An underwater vehicle floats with only its mast in the air, and the mast holds the antennas. It is made in two halves, closed round what it carries. Heights count from the flat foot that it stands on.

Requirements for one half:
- foot: an ellipse of 63 x 41 mm, long axis fore and aft
- a metal spigot to bond to: 27.8 mm across up to 20 mm, then tapering to 15.8 mm, which ends at 46 mm
- antenna block of 50 x 37.8 x 13 mm, its middle at 353 mm, with a compass of 13 x 20 x 6 mm under it
- four leads, 8.6 mm wide together, from there to the spigot
- 250 N sideways at 350 mm
- low drag under way; sea water and sun
- four halves a year, and no mould

Four halves a year have to come straight from plate, so each is milled in PVC, which can be solvent-welded to its twin. The inside is cut first. The half is then taped down on that face for the skin.

The mast is symmetrical fore and aft, so two copies of one half make the whole. The stem is an ellipse for low drag. It tapers from 62 x 40 mm to 36 x 16 mm, as the bending falls toward the top. At the worst place, 178 mm up, it is 24 mm thick, and 250 N makes 43 N m and 19 MPa across the thin way. PVC yields at some 50 MPa at 20 °C, but in strong sun the mast can reach 50 °C, where it yields at about 30 MPa. A stem of 19 mm would take 31 MPa there, so it would have no margin left and might stay bent. The 5 mm more cost some drag.

The pod's room takes 54 x 20 mm and is 19 mm deep in each half, so the compass fits under the antenna. A 10 mm channel leads the cables down. The spigot's seats are 28 and 16 mm and end in the radius of a ball mill. Four holes for 3 mm dowels line the halves up while the cement sets.

The model, in FreeCAD:

```python
"""Mast half."""

import math

import FreeCAD as App
import Part
from FreeCAD import Vector

BOND = 0.1
STEM_ROWS = [(82, 31, 20), (110, 28, 17.5), (150, 25, 15.3), (200, 22.5, 13.6), (260, 20.5, 12), (330, 19, 10), (398, 18, 8)]  # thick enough for PVC at 50 C, in strong sun
POD_ROWS = [STEM_ROWS[-1], (403.5, 18.3, 8.3), (408.5, 19.7, 9.6), (412, 23.3, 12.8), (414, 29, 18.2), (415.5, 36, 24.5), (417.7, 43, 30.5), (421.3, 48.3, 35), (426.3, 51.3, 37.4),
            (432, 52, 38), (437.5, 51, 37.2), (442.3, 47.5, 34.6), (445.7, 42, 30.6), (447.9, 35, 25.5), (449.2, 27.5, 20), (450, 19, 13.9)]
MAST_FOOT_Z = STEM_ROWS[0][0]
POD_Z, POD_ROOM, POD_ROOM_R = 432, (54, 19, 20), 3.5  # length, depth in each half, height
MAST_CHANNEL, MAST_SEAT_D, MAST_SEAT_TOP, MAST_SOCKET_D, MAST_SOCKET_TOP = 10, 16, 130, 28, 102
MAST_DOWEL_X, MAST_DOWEL_Z, MAST_DOWEL_D, MAST_DOWEL_L = 14, 170, 3, 10
MAST_DOWELS = [(side * x, z) for x, z in ((MAST_DOWEL_X, MAST_DOWEL_Z), (POD_ROOM[0] / 2 + 9, POD_Z)) for side in (-1, 1)]


def milled(d, z0, z1):
    """A round on the axis with its wall from z0 to z1; it ends in the ball mill's radius."""
    r = MAST_SEAT_D / 2
    flat = d / 2 - r
    wall_top = Vector(0, -d / 2, z1)
    arc_mid = Vector(0, -flat - r * math.cos(math.pi / 4), z1 + r * math.sin(math.pi / 4))
    arc_end = Vector(0, -flat, z1 + r)
    points = [Vector(0, 0, z1 + r), Vector(0, 0, z0), Vector(0, -d / 2, z0), wall_top]
    if flat > 0:
        points = [arc_end] + points
    edges = [Part.makeLine(a, b) for a, b in zip(points, points[1:])]
    edges.append(Part.Arc(wall_top, arc_mid, arc_end).toShape())
    return Part.Face(Part.Wire(edges)).revolve(Vector(0, 0, 0), Vector(0, 0, 1), 360)


def mast_skin():
    """The half of the mast on the +y side; z counts from the hull's axis."""
    lofts = []
    for rows in (STEM_ROWS, POD_ROWS):
        wires = []
        for z, chord, thick in rows:
            arc = Part.Ellipse(Vector(0, 0, z), chord, thick).toShape(0, math.pi)
            line = Part.makeLine(Vector(-chord, 0, z), Vector(chord, 0, z))
            wires.append(Part.Wire([arc, line]))
        lofts.append(Part.makeLoft(wires, True, False, False, 8))
    stem, pod = lofts
    # the flats of stem and pod become one plane
    unify = Part.ShapeUpgrade.UnifySameDomain(stem.fuse(pod))
    unify.build()
    return unify.shape()


length, depth, height = POD_ROOM
half = mast_skin()

room = Part.makeBox(length, 2 * depth, height, Vector(-length / 2, -depth, POD_Z - height / 2))
room = room.makeFillet(POD_ROOM_R, [e for e in room.Edges if e.BoundBox.YLength > depth])
half = half.cut(room)

half = half.cut(Part.makeCylinder(MAST_CHANNEL / 2, POD_Z - MAST_FOOT_Z, Vector(0, 0, MAST_FOOT_Z)))
half = half.cut(milled(MAST_SEAT_D, MAST_FOOT_Z, MAST_SEAT_TOP))
half = half.cut(milled(MAST_SOCKET_D, MAST_FOOT_Z, MAST_SOCKET_TOP))  # for the spigot's collar

for x, z in MAST_DOWELS:
    half = half.cut(Part.makeCylinder((MAST_DOWEL_D + BOND) / 2, MAST_DOWEL_L + 1, Vector(x, -MAST_DOWEL_L / 2 - 0.5, z), Vector(0, 1, 0)))

result = half
Part.show(result)
```
